Upper surface of the left outer wing panel of a 22 kg unmanned aircraft. Datum: leading edge at the panel's root, in mm; it and the chords are taken on the inside of the skin.

1. The panel is 1,330 long. Its chord is 363 at the root and 218 at the tip, where the leading edge lies 60 further back. The upper face rises to 9.2% of the chord.
2. It meets the lower skin on the chord plane, at nose and trailing edge.
3. Ribs and a poured rigid foam core back it everywhere but over a servo bay at the root. A carbon spar slides inside as the panel warms and cools.
4. An aileron lies between 180 and 1,000 from the root. Its hinge line runs from 283 to 248 behind the datum. Its round nose has a radius of 9.7 inboard and 7.4 outboard.
5. Air load about 0.8 kPa; sun, rain, -20 to +40 °C.
6. 40 a year; no fibre lay-up.

With foam behind it, the skin has to hold its shape and pass shear, and need not span from rib to rib alone. 1 mm ABS does that. It is formed from sheet over a raised tool, which suits 40 a year.

Splitting the wing on the chord plane leaves an open, shallow shell. It is about 33 mm deep on a chord of 363, has no undercut, and draws with little thinning. A router then trims the edges. They stop 0.09 mm short of the plane, which is this skin's half of the bond line.

The one opening is for the aileron, and it runs out through the trailing edge. Its front edge lies 5.8 mm ahead of the hinge inboard and 4.4 mm outboard, so the skin laps the aileron's round nose by 3 to 4 mm and covers the gap. Its corners have a radius of 1.6 mm, as a sharp one would start a crack. Paint keeps sunlight off the ABS.

The part in build123d (millimetres):

```python
"""Left upper skin."""

from bisect import bisect
from collections import namedtuple
from functools import cache
from build123d import *

SPAN = 3340
SPLIT = 0.09
CAMBERED = ((0, 1.27, 3.15, 5, 6.63, 7.99, 8.84, 9.16, 8.94, 8, 6.24, 3.61, 0), (0, -1.17, -2.19, -2.73, -2.97, -3.02, -2.81, -2.48, -2.09, -1.65, -1.15, -0.6, 0))
Panel = namedtuple("Panel", "foil span root tip sweep wall hinge flap horn servo tube pin spar gaps")
OUTER = Panel(CAMBERED, 1330, 363, 218, 60, 1, 0.8, (180, 1000), 28, (60, -8), 6, 3, (-128, 7.2, 20), (1.5, 1.5))
PROBE_Y = 112
PROBE_D = 9
SERVO_HATCH = ((32, 104), (-50, -7))
CUT = Mode.SUBTRACT
ADD = Mode.ADD
HERE = Location()


def block(x, y, z, mode=ADD, at=HERE, r=0):
    """A box between pairs of limits; r rounds its upright corners."""
    (x0, x1), (y0, y1), (z0, z1) = sorted(x), sorted(y), sorted(z)
    box = Solid.make_box(x1 - x0, y1 - y0, z1 - z0, Plane((x0, y0, z0)))
    add(at * (box.fillet(r, box.edges().filter_by(Axis.Z)) if r else box), mode=mode)


def outline(corners):
    """A flat face from (x, y) or (x, y, corner radius)."""
    face = Face(Wire.make_polygon([c[:2] for c in corners]))
    for x, y, r in (c for c in corners if len(c) > 2):
        face = face.fillet_2d(r, [face.vertices().sort_by_distance((x, y, 0))[0]])
    return face


def prism(face, z, mode=ADD, at=HERE):
    """A flat face, or its corners, extruded between two heights."""
    face = face if isinstance(face, Face) else outline(face)
    add(at * Solid.extrude(Pos(0, 0, min(z)) * face, (0, 0, abs(z[1] - z[0]))), mode=mode)


def oblong(a, b, width):
    """A slot-shaped face from centre a to centre b."""
    a, b = Vector(a), Vector(b)
    u = (b - a).normalized() * (width / 2)
    v = Vector(-u.Y, u.X)
    return Face(Wire([Edge.make_line(a - v, b - v), Edge.make_three_point_arc(b - v, b + u, b + v), Edge.make_line(b + v, a + v), Edge.make_three_point_arc(a + v, a - u, a - v)]))


def both(v):
    return (-v, v)


def curve(points, ends=None):
    """A spline with even parameters, so that lofts through such curves stay light."""
    return Edge.make_spline(points, ends, parameters=list(range(len(points))), scale=False)


def frame(origin, x_dir, z_dir):
    return Location(Plane(origin, x_dir=x_dir, z_dir=z_dir))


def point(at, x=0, y=0, z=0):
    return (at * Pos(x, y, z)).position


def row_at(rows, x):
    """The row of a table at x, on a curve that passes through all rows and never overshoots."""
    k = min(max(bisect([r[0] for r in rows], x) - 1, 0), len(rows) - 2)
    rate = lambda i: [(v - u) / (rows[i + 1][0] - rows[i][0]) for u, v in zip(rows[i], rows[i + 1])]
    slope = lambda i: [2 * p * q / (p + q) if p * q > 0 else 0 for p, q in zip(rate(max(i - 1, 0)), rate(min(i, len(rows) - 2)))]
    h = rows[k + 1][0] - rows[k][0]
    t = (x - rows[k][0]) / h
    return [(1 + 2 * t) * (1 - t) ** 2 * a + t * (1 - t) ** 2 * h * p + t * t * (3 - 2 * t) * b + t * t * (t - 1) * h * q
            for a, b, p, q in zip(rows[k], rows[k + 1], slope(k), slope(k + 1))]


def chord_at(panel, y):
    """Nose and chord of a panel at y."""
    return -panel.sweep * y / panel.span, panel.root + (panel.tip - panel.root) * y / panel.span


def foil_points(panel, y, side, out):
    """The upper (1) or lower (-1) face from nose to tail, moved outward from the inside of the skin."""
    (nose, chord), heights = chord_at(panel, y), panel.foil[side < 0]
    last = len(heights) - 1
    spots = [Vector(nose - chord * (k / last) ** 2, y, chord * h / 100) for k, h in enumerate(heights)]
    runs = [Vector(0, 0, side), *(b - a for a, b in zip(spots, spots[2:])), spots[-1] - spots[-2]]
    return [p + Vector(run.Z, 0, -run.X).normalized() * (side * out) for p, run in zip(spots, runs)]


def foil_edge(spots, up):
    """One face of an aerofoil; it leaves the nose along up."""
    return curve(spots, [up * ((spots[1] - spots[0]).dot(up) * 0.9), (spots[-1] - spots[-2]) * 1.5 - (spots[-2] - spots[-3]) * 0.5])


def skin_section(panel, y, side):
    inner, outer, up = foil_points(panel, y, side, 0), foil_points(panel, y, side, panel.wall), Vector(0, 0, 1)
    tail = inner[-1] - Vector(panel.wall, 0, 0)
    crown = inner[-1] + (outer[-1] + tail - inner[-1] * 2).normalized() * panel.wall
    return Wire([foil_edge(outer, up), Edge.make_three_point_arc(outer[-1], crown, tail), Edge.make_line(tail, inner[-1]),
                 foil_edge(inner, up).reversed(), Edge.make_line(inner[0], outer[0])])


def foil_heights(panel, y, share):
    """Lower and upper inside height at a share of the chord."""
    rows = [(k / (len(panel.foil[0]) - 1), low, high) for k, (high, low) in enumerate(zip(*panel.foil))]
    return [h * chord_at(panel, y)[1] / 100 for h in row_at(rows, share ** 0.5)[1:]]


def mid_point(panel, y, share):
    nose, chord = chord_at(panel, y)
    return Vector(nose - share * chord, y, sum(foil_heights(panel, y, share)) / 2)


Flap = namedtuple("Flap", "at length chords radii")


@cache
def flap(panel):
    """A control surface: its hinge frame (x forward, y outboard along the hinge), length, and inside chord and nose radius at both ends."""
    ends, tails = ([mid_point(panel, y, share) for y in panel.flap] for share in (panel.hinge, 1))
    along = (ends[1] - ends[0]).normalized()
    up = (ends[0] - tails[0]).cross(along).normalized()
    at, length = frame(ends[0], along.cross(up), up), round((ends[1] - ends[0]).length)
    a, b = (point(at.inverse(), *p) for p in tails)
    chords = [-(a.X + (b.X - a.X) * (y - a.Y) / (b.Y - a.Y)) for y in (0, length)]
    low, high = foil_heights(panel, 0, panel.hinge)
    return Flap(at, length, chords, [c * (high - low) / 2 / (panel.root * (1 - panel.hinge)) * 0.98 for c in chords])


def in_plan(panel, corners):
    """Corners in a control surface's frame, as seen from above the panel."""
    return [(*tuple(point(flap(panel).at, x, y))[:2], *r) for x, y, *r in corners]


def flap_cutout(panel, slot=False):
    """The gap in a skin for the control surface; slot: with the way for horn, pushrod and servo arm."""
    f, r = flap(panel), 1.6
    nose, far = [0.6 * (radius + panel.wall) for radius in f.radii], -f.chords[0] - 12
    width = panel.gaps[0] + 7.5
    root = [(panel.servo[0] + 19, 0, r), (panel.servo[0] + 19, width, r), (nose[0], width)] if slot else [(nose[0], 0, r)]
    return in_plan(panel, [(far, 0), *root, (nose[1], f.length, r), (far, f.length)])


def mirrored(faces):
    return [f.mirror(Plane.XZ) for f in faces]


def panel_openings(hand, side):
    """What is routed out of the upper (1) or lower (-1) skin, given by side, of the right (-1) or left (1) outer panel, given by hand."""
    (x0, x1), (y0, y1) = SERVO_HATCH
    nose = chord_at(OUTER, PROBE_Y)[0]
    faces = [outline(flap_cutout(OUTER, side < 0))]
    faces += [outline(in_plan(OUTER, [(x0, y0, 5), (x1, y0, 5), (x1, y1, 5), (x0, y1, 5)]))] * (side < 0)
    faces += [oblong((nose + 8, PROBE_Y), (nose - 1, PROBE_Y), PROBE_D + 0.6)] * (hand < 0)
    return faces if hand > 0 else mirrored(faces)


def panel_section(panel, y, side):
    """A skin's section at y, on either side of the root."""
    return Pos(0, y - abs(y), 0) * skin_section(panel, abs(y), side)


panel = OUTER
ys = (0, OUTER.span)
side = 1
openings = panel_openings(1, 1)

with BuildPart() as skin:
    add(Solid.make_loft([panel_section(panel, y, side) for y in ys], ruled=True))
    block(both(SPAN), both(SPAN), (-side * 10, side * SPLIT), CUT)
    for opening in openings:
        prism(opening, both(60), CUT)

result = skin.part
```
